- Insulating base for a drone's battery contacts: 52 V, about 210 A per post in hover. One per craft, 20,000 a year.
- Datum: centre of the posts, on the plane of the frame beam's top.
- Beam: y = 23 to 49, with M4 threads at x ±34, y = 36.
- Four 11 mm posts at x ±13, y ±10. Their 14 mm collars rest at z = 15.5; bus bars press on their lower ends at z = -8.5 and must touch nothing else.
- Two guide pins at x ±36: 6 mm shank 12.5 mm long, 11 mm collar 1.5 mm thick, top flush at z = 15.5. Screws of 2.2 mm, 6.9 mm either side in y, hold each. Side load 80 N.
- An 8 mm data contact in the centre.
- The deck above has a 101 x 47 mm opening, R18, its underside at z = 9.1. An 8 mm foam ring, 112 x 58 outside and 102 x 48 inside, seals below it.
- Rain reaches the top. The posts and the data contact are glued in, which seals them; the pins are not.

Hot posts at battery voltage call for a flame-retardant insulator that takes up little water: glass-filled PBT, injection moulded.

The body is 100 x 46 mm at its foot and tapers by 1.5 degrees, so it passes the deck's opening. It is a hollow cup with a 3 mm roof and 3 mm walls. A flange of 113 x 59 mm, 3.5 mm thick, carries the foam, which is squeezed from 8 to 5.6 mm. A tab of the same thickness reaches over the beam to its two screws.

Round each post a boss runs down and ends 1 mm short of the bus bar, so the nut clamps copper to post and not to plastic. The post holes taper from 11.6 mm to 11.1 mm at the top, where they centre the post.

The pins' holes are moulded small and drilled to 6 mm, because a tapered hole would let the pins lean. Recesses 1.5 mm deep take their collars, with small bosses beside them for the screws.

The pins are not sealed, so their holes are blind: they are drilled 14.5 mm deep from the top, and their bosses end at 18 mm. The pins reach 14 mm down, and the drill's point leaves 1.7 mm of floor. Holes drilled 19 mm deep would break through, and water could seep past the pins and drip onto the bus bars.

The model, in build123d:

```python
"""Connector base. Insulator of the battery connector. x and y count from the middle of its posts; z = 746.5 here is the beam's top, the brief's z = 0. Its bosses end 1 short of the bus bars, which bear on the posts alone."""

import math
from build123d import *

def tan(degrees):
    return math.tan(math.radians(degrees))


def level(z):
    return Plane.XY.offset(z)


def corners(x, y):
    return [(x, y), (-x, y), (-x, -y), (x, -y)]


ARM_Z = 710  # middle of the frame beam's height
CLEARANCE = {3: 3.4, 4: 4.5, 5: 5.5, 6: 6.6, 8: 9, 10: 11}  # ISO 273 medium
DRILL_POINT = 0.3  # height of a 118 degree point, in diameters
ROOT_R = 1.2  # inside corners of the mouldings, about half a wall
UP, DOWN = (0, 0, 1), (0, 0, -1)
BOTH = (1, -1)
CUT = Mode.SUBTRACT
ASIDE = Mode.PRIVATE
CROSS_Y = (-190, 44)
CROSS_H = 73.025
CONNECTOR_Y = -226
CONNECTOR_Z = 762
CONNECTOR_SCREW_X = 34
POSTS = corners(13, 10)
POST_D = 11
GUIDE_PIN_X = 36
BUS_Z = 738
DATA_D = 8
FLANGE_T = 3.5
PIN_COLLAR, PIN_SCREWS = 11, corners(GUIDE_PIN_X, 6.9)


def outline(points, r=0, plane=Plane.XY):
    """A polygon on a plane, its corners rounded."""
    points = [tuple(p)[:2] for p in points]
    if sum(a[0] * b[1] - b[0] * a[1] for a, b in zip(points, points[1:] + points[:1])) < 0:
        points.reverse()
    with BuildSketch(plane, mode=ASIDE) as sketch:
        Polygon(*points, align=None)
        if r:
            fillet(sketch.vertices(), r)
    return sketch.sketch


def oblong(x0, x1, y0, y1, r=0, plane=Plane.XY):
    return outline([(x0, y0), (x1, y0), (x1, y1), (x0, y1)], r, plane)


def pin(at, d, length, along=UP, draft=0):
    """A round solid, d across at its root, that narrows by its draft."""
    plane = Plane(Vector(at), z_dir=Vector(along))
    return Solid.make_cone(d / 2, d / 2 - length * tan(draft), length, plane) if draft else Solid.make_cylinder(d / 2, length, plane)


def drafted(sketch, height, draft=0):
    """A sketch drawn up (or down), narrowing by its draft."""
    face = sketch.faces()[0] if height > 0 else -sketch.faces()[0]
    way = face.normal_at() * abs(height)
    return Solid.extrude_taper(face, way, draft) if draft else Solid.extrude(face, way)


def pocket(sketch, depth, draft):
    """A drafted room, its floor rounded into its walls."""
    room = drafted(sketch, depth, draft)
    floor = room.faces().sort_by(Axis((0, 0, 0), sketch.faces()[0].normal_at() * depth))[-1]
    return room.fillet(ROOT_R, floor.edges())


def inside_corners(shape):
    """The edges along which two faces meet in a notch."""
    normals, notches = {}, ShapeList()
    for face in shape.faces():
        for edge in face.edges():
            normal = face.normal_at(edge @ 0.5)
            if normals.setdefault(edge, normal).cross(normal).dot(edge % 0.5) > 0.5:
                notches.append(edge)
    return notches


def hole(at, along, d, depth, **more):
    """A drilled hole; depth is that of its full diameter."""
    return {"at": tuple(at), "along": tuple(along), "d": d, "depth": depth, **more}


def drill(holes):
    """Cuts the holes from the part being built."""
    tools = []
    for h in holes:
        r = h.get("ream", h["d"]) / 2
        mouth = [(h["tap"] / 2, 0), (h["tap"] / 2, h["tap_depth"]), (r, h["tap_depth"])] if "tap" in h else [(r, 0)]
        side = [(0, 0), *mouth, (r, h["depth"]), (0, h["depth"] + DRILL_POINT * h["d"])]
        section = Face(Wire.make_polygon([(x, 0, z) for x, z in side]))
        tools.append(Plane(h["at"], z_dir=h["along"]) * Solid.revolve(section, 360, Axis.Z))
    add(tools, mode=CUT)


CONNECTOR_HOLES = [hole((s * GUIDE_PIN_X, 0, CONNECTOR_Z), DOWN, 6, 14.5) for s in BOTH]  # blind, to keep rain off the bus bars


def guide_pin_seats():
    return [*[pin((s * GUIDE_PIN_X, 0, CONNECTOR_Z), PIN_COLLAR + 0.2, 1.5, DOWN) for s in BOTH], *[pin((x, y, CONNECTOR_Z), 1.8, 7.2, DOWN) for x, y in PIN_SCREWS]]


stock = 0

foot, tab = ARM_Z + CROSS_H / 2, CROSS_Y[0] - CONNECTOR_Y
with BuildPart() as base:
    add([drafted(oblong(-50, 50, -23, 23, 18, level(foot)), CONNECTOR_Z - foot, 1.5), drafted(oblong(-42, 42, 14, tab + 7, 4, level(foot)), FLANGE_T, 1.5)])
    add(drafted(oblong(-56.5, 56.5, -29.5, 29.5, 24, level(foot)), FLANGE_T, 1.5))  # carries the gasket
    fillet(inside_corners(base.part).group_by(Axis.Z)[-1], ROOT_R)
    add(pocket(oblong(-47, 47, -20, 20, 15, level(foot)), CONNECTOR_Z - foot - 3, 1.5), mode=CUT)
    add([pin((x, y, CONNECTOR_Z - 1), 16.4, CONNECTOR_Z - 2 - BUS_Z, DOWN, 1) for x, y in POSTS] + [pin((s * GUIDE_PIN_X, 0, CONNECTOR_Z - 1), 15, 17, DOWN, 1) for s in BOTH])
    add([pin((x, y, BUS_Z), POST_D + 0.6, CONNECTOR_Z - BUS_Z, draft=0.6) for x, y in POSTS] + [pin((0, 0, CONNECTOR_Z), DATA_D + 0.1, 3, DOWN)], mode=CUT)
    add([pin((x, y, CONNECTOR_Z - 1), 5, 8, DOWN, 1) for x, y in PIN_SCREWS])
    add(guide_pin_seats(), mode=CUT)
    add([pin((s * GUIDE_PIN_X, 0, CONNECTOR_Z), 5.8, 15, DOWN, 1) for s in BOTH] + [pin((s * CONNECTOR_SCREW_X, tab, foot), CLEARANCE[4], 4) for s in BOTH], mode=CUT)
    if not stock:
        drill(CONNECTOR_HOLES)

result = base.part
```
